A small planetary reducer in a prosthetic hand needs its case. Axial places in mm from the joint with the motor's flange; angles from the direction of the next shaft, anticlockwise seen from the output end.

- Joint: 30 mm flange, three M2 screws on radius 13.25 at 34°, 154° and 274°, entering 3.5 mm.
- Inside, pressed in one behind the other: a ring gear, a drum and a second ring gear, 23.05 across, from -1.7 to 8.4. Then a carrier, 16 across, to 10.1.
- Two ball bearings, 8 × 3, at 10.8 to 13.8 and 17.5 to 20.5, carry a pinion 6.75 across with 200 N on its teeth.
- The next shaft is 18.25 away. Its wheel, 31.65 across, meshes at 14.2 to 17.2. Its nut, 12.4 across, lies at 9.8 to 12.4, and then a spring 20 across.
- A frame plate with a 10 mm bore centres on the output end, from 17.5 on.
- Grease must stay in.

The pinion needs a bearing on each side of the wheel, and both should be in line. So the case ends in a slim nose that holds both in one 7.99 mm bore. Between them a window, cut 2 mm from the axis, lets the wheel in with 0.4 mm to spare at its tips. The nose's outside, 9.97 mm, centres the frame plate.

It is turned from 6061, gear seat and bearing seat on one axis, and then milled and drilled.

The 26 mm body would strike the neighbouring nut, which comes within 12.05 mm of the axis. A flat at 11.5 mm clears it, and the body stops at 11.8 mm, before the spring.

The screw holes stand between bore and rim with 0.75 mm of wall on each side. They are blind and flat-bottomed, 4.7 mm deep in a 5.5 mm flange, because a drill's point would use up much of the 0.8 mm floor that keeps the flange closed.

CAD program (build123d, mm):

```python
"""Reducer housing. It stands on the joint, with Z toward the output end and the next shaft toward +X.

The stations called X run along its axis as it lies in the hand, where the joint is at X = 10.
"""

import math
from build123d import *

LOW = (Align.CENTER, Align.CENTER, Align.MIN)


def polar(centre, radius, angle):
    return centre[0] + radius * math.cos(math.radians(angle)), centre[1] + radius * math.sin(math.radians(angle))


def bearing_of(start, end):
    return math.degrees(math.atan2(end[1] - start[1], end[0] - start[0]))


def apex(a, from_a, b, from_b):
    """The point at these distances from a and b, left of the way from a to b."""
    span = math.dist(a, b)
    return polar(a, from_a, bearing_of(a, b) + math.degrees(math.acos((from_a**2 + span**2 - from_b**2) / (2 * from_a * span))))


OUTPUT_PINION = (0.5, 11, 0.35)
WHEEL = (0.5, 62, -0.35)
MAIN_PINION = (0.8, 10, 0.4)
SECTOR = (0.8, 43, -0.4)


def centre_distance(a, b):
    return a[0] * (a[1] + b[1]) / 2


DRIVE = (6, 47)
KNUCKLE = (17, 78.5)
MAIN = apex(DRIVE, centre_distance(OUTPUT_PINION, WHEEL), KNUCKLE, centre_distance(MAIN_PINION, SECTOR))
PILOT = 0.03
SIDE_PLATE_X = (27.5, 32)
FLANGE_D = 30
HOUSING_D = 26
SLEEVE_FLANGE = (7, 10)
SLEEVE_FLOOR = 8
HOUSING_FLANGE_END, HOUSING_END = 15.5, 21.8
NOSE_D, NOSE_WINDOW, HOUSING_FLAT = 10, 2, (11.5, 19.4)  # the nose holds both bearings of the pinion; window for the wheel, and flat for the clutch's nut: from the axis, from X
DRIVE_SCREW_R, DRIVE_SCREW_ANGLES = 13.25, (20, 140, 260)
RING_D = 23
RING_W = 2.7
THRUST_T = 0.3
DRUM_W = 4.4
FIRST_RING_X = SLEEVE_FLOOR + THRUST_T
DRUM_X = FIRST_RING_X + RING_W
SECOND_RING_X = DRUM_X + DRUM_W + THRUST_T
OUTPUT_CARRIER_X = SECOND_RING_X + RING_W
CARRIER_D = 16
BEARING = (4, 8, 3)  # MR84ZZ: bore, outside, width
BEARING_SHOULDERS = (5.2, 6.9)
METAL_SEAT = BEARING[1] - 0.01
NOSE_BEARINGS_X = (20.8, SIDE_PLATE_X[0])
NOSE_BEARING_X, NOSE_END = NOSE_BEARINGS_X[0], NOSE_BEARINGS_X[1] + BEARING[2]


def stepped(steps, edge, inside=False):
    """Points (radius, z) along steps (diameter, from z, to z), with a chamfer on each corner that stands out."""
    out, points = -1 if inside else 1, []
    for k, (d, z0, z1) in enumerate(steps):
        for z, way, other in ((z0, 1, k - 1), (z1, -1, k + 1)):
            rise = out * (d - steps[other][0]) / 2 if 0 <= other < len(steps) else edge * 2
            size = min(edge, rise / 2, (z1 - z0) / 3)
            points += [(d / 2 - out * size, z), (d / 2, z + way * size)][::way] if size > 0.08 else [(d / 2, z)]
    return points


def from_x(start, *steps):
    """Steps (diameter, the X where it ends) as (diameter, from z, to z) on a piece that begins at X = start."""
    ends = [start, *(x for _, x in steps)]
    return [(d, a - start, b - start) for (d, _), a, b in zip(steps, ends, ends[1:])]


HOUSING = (from_x(SLEEVE_FLANGE[1], (FLANGE_D, HOUSING_FLANGE_END), (HOUSING_D, HOUSING_END), (NOSE_D - PILOT, NOSE_END)),
           from_x(SLEEVE_FLANGE[1], (RING_D, OUTPUT_CARRIER_X), (CARRIER_D + 1, NOSE_BEARING_X - 0.5), (BEARING_SHOULDERS[1], NOSE_BEARING_X),
                  (METAL_SEAT, NOSE_END)), 0.4)
HOUSING_TURN = bearing_of(DRIVE, MAIN)  # its window faces the main shaft
DRIVE_SCREWS, HOUSING_SCREWS = ([polar((0, 0), DRIVE_SCREW_R, angle - turn) for angle in DRIVE_SCREW_ANGLES] for turn in (0, HOUSING_TURN))
HOUSING_CUTS = [(NOSE_WINDOW, NOSE_BEARING_X + BEARING[2], NOSE_BEARINGS_X[1]), (*HOUSING_FLAT, HOUSING_END)]  # from the axis, from X, to X
HOUSING_TAP = (4.1, 4.7)  # depth of thread and of the flat-bottomed hole


def turned(shape):
    """The solid of revolution about Z."""
    outside, inside, edge = shape
    bore = stepped(inside, min(edge, 0.3), inside=True) if inside else [(0, 0), (0, outside[-1][2])]
    with BuildPart() as blank:
        with BuildSketch(Plane.XZ):
            Polygon(*stepped(outside, edge), *reversed(bore), align=None)
        revolve(axis=Axis.Z)
    return blank.part


with BuildPart() as housing:
    add(turned(HOUSING))
    with Locations(HOUSING_SCREWS):
        Cylinder(2 / 2, HOUSING_TAP[0], align=LOW, mode=Mode.SUBTRACT)
        Cylinder(1.6 / 2, HOUSING_TAP[1], align=LOW, mode=Mode.SUBTRACT)
    for off, x0, x1 in HOUSING_CUTS:
        with Locations((off, 0, x0 - SLEEVE_FLANGE[1])):
            Box(HOUSING_D, HOUSING_D, x1 - x0, align=(Align.MIN, Align.CENTER, Align.MIN), mode=Mode.SUBTRACT)

result = housing.part
```
